All positions are from the display's centre; heights are from the circuit board's face.

- Surrounds the display of a meter and carries its nameplate, a flexible 124 x 86.5 x 0.5 mm sheet centred at (6.5, -4.25), which must come off without tools.
- Display glass: 86 x 46 mm, top at 6.0 mm, visible area 81 x 40 mm. It must not be pressed.
- Three 5 mm lamps at x -40, -19.5 and 1, y -32. They are 8.6 mm tall with a 5.8 mm collar 1 mm high. Their tips should end within the nameplate's thickness, and their light must not mix.
- An infrared filter at (28, -32) has a 23.8 x 10.8 mm rounded spigot.
- Pillars under the 1.6 mm board at x -49 and 62, y -41 and 32, for 2.9 x 9.5 mm tapping screws.
- 50,000 a year.

One moulding in black, flame-retardant polycarbonate can hold everything at its height and block stray light.

A 2 mm deck lies from 6.3 to 8.3 mm above the board. That clears the glass by 0.3 mm and lets the lamps' tips end inside the nameplate. A low wall round the glass leaves 0.5 mm at its ends and 1 mm at its sides.

Each lamp stands in its own tube, which starts 1.5 mm above the board to clear the collar.

Four posts reach down to the board. Their screw heads sit deep inside, on 1.6 mm floors, so 6.3 mm of each screw is left for the pillar, and one set of screws holds frame and board.

The nameplate springs under four hooks, 4 mm wide, which overlap it by 1.2 mm. Below each lip the deck has a window, so the mould forms the hooks without slides.

CAD program (build123d, mm):

```python
"""Display frame, drawn in the meter's coordinates: the display's centre is at x -12, y 171, and the circuit board's face at z 57.5."""

import math
from build123d import *

ADD, CUT = Mode.ADD, Mode.SUBTRACT
SIDES = (-1, 1)
WALL = 2.5
DRAFT = 1
RIB_DRAFT = 0.5
SCREW_HOLE = 3.2
WINDOW = (-65.5, 54.5, 125.5, 208)
LCD_AT, LCD_VIEW, LCD_GLASS = (-12, 171), (81, 40), (86, 46, 2.8)
GUIDE = (83, 43, 2.8)
FILM_T = 0.2
PORT_AT = (16, 139)
FILTER = (26, 13)
LAMPS = [(-52 + 20.5 * k, PORT_AT[1]) for k in range(3)]
PLATE_T, DECK_T = 0.5, 2
HOOK_W, HOOK_T, HOOK_LIP = 4, 1.3, 1.4
PLATE_HOOKS = [(x + s * 2.2, y) for s, x in zip(SIDES, WINDOW) for y in (142, 192)]
SEAT = 69
KEY_FLANGE = 1.5
STEM_L = 2
KEY_PLAY = 0.5
SWITCH_H = 5
KEY_Z = SEAT - WALL - KEY_FLANGE
PCB_T = 1.6
MAIN_TOP = KEY_Z - STEM_L - KEY_PLAY - SWITCH_H
FRAME_SCREWS = [(x, y) for x in (-61, 50) for y in (130, 203)]
LCD_Z = MAIN_TOP + GUIDE[2] + 2 * FILM_T
DECK_Z = LCD_Z + LCD_GLASS[2] + 0.3  # clear of the glass
DECK_TOP = DECK_Z + DECK_T


def span(x0, x1, y0, y1, r=0, grow=0, mode=ADD):
    """A rectangle by its edges."""
    size = (abs(x1 - x0) + 2 * grow, abs(y1 - y0) + 2 * grow)
    with Locations(((x0 + x1) / 2, (y0 + y1) / 2)):
        return RectangleRounded(*size, r, mode=mode) if r else Rectangle(*size, mode=mode)


def rise(z0, z1, taper=DRAFT, mode=ADD, sketch=None):
    """Extrudes the sketch from z0 to z1, narrowing by the draft."""
    body = extrude(sketch, amount=abs(z1 - z0), taper=taper, mode=Mode.PRIVATE)
    add(Pos(0, 0, z0) * (body if z1 > z0 else body.mirror(Plane.XY)), mode=mode)


def pad(x0, x1, y0, y1, z0, z1, r=0, taper=DRAFT, mode=ADD):
    """A drafted pad or pocket."""
    with BuildSketch() as plan:
        span(x0, x1, y0, y1, r)
    rise(z0, z1, taper, mode, plan.sketch)


def posts(places, d, z0, z1, taper=RIB_DRAFT, mode=ADD):
    """Drafted round bosses or holes."""
    with BuildSketch() as plan, Locations(*places):
        Circle(d / 2)
    rise(z0, z1, taper, mode, plan.sketch)


def hook_windows(places, z0, z1, mode=CUT):
    for x, y in places:
        pad(x - math.copysign(HOOK_LIP, x), x, y - HOOK_W / 2, y + HOOK_W / 2, z0, z1 + 0.1, taper=0, mode=mode)


def hooks(places, z0, z1):
    """Lips over the side edges of a sheet whose face is at z1, each over a window in the deck."""
    for x, y in places:
        pad(x - math.copysign(HOOK_LIP, x), x + math.copysign(HOOK_T, x), y - HOOK_W / 2, y + HOOK_W / 2, z0, z1 + HOOK_T, taper=RIB_DRAFT)
    hook_windows(places, z0, z1)


with BuildPart() as frame:
    with BuildSketch():
        span(*WINDOW, r=6, grow=2)
        with Locations(*PLATE_HOOKS):
            Rectangle(2 * HOOK_T, 2 * HOOK_W)
    rise(DECK_TOP, DECK_Z, 0)
    hooks(PLATE_HOOKS, DECK_Z, DECK_TOP + PLATE_T)  # the nameplate is sprung in and out
    posts(FRAME_SCREWS, 9.4, DECK_Z, MAIN_TOP, DRAFT)
    posts(LAMPS, 9, DECK_Z, MAIN_TOP + 1.5, DRAFT)
    with BuildSketch(), Locations(LCD_AT):
        Rectangle(LCD_GLASS[0] + 3.6, LCD_GLASS[1] + 4.6)
        Rectangle(LCD_GLASS[0] + 1, LCD_GLASS[1] + 2, mode=CUT)
    rise(DECK_Z, LCD_Z, 0)
    posts(FRAME_SCREWS, 6.6, DECK_TOP, MAIN_TOP + PCB_T, DRAFT, CUT)
    posts(FRAME_SCREWS, SCREW_HOLE, DECK_TOP, MAIN_TOP, 0, CUT)
    posts(LAMPS, 6.2, DECK_TOP, MAIN_TOP, DRAFT, CUT)
    with BuildSketch():
        with Locations(LCD_AT):
            Rectangle(LCD_VIEW[0] + 1, LCD_VIEW[1] + 1)
        with Locations(PORT_AT):
            SlotOverall(FILTER[0] - 2, FILTER[1] - 2)
    rise(DECK_TOP, DECK_Z, 0, CUT)

result = frame.part
```
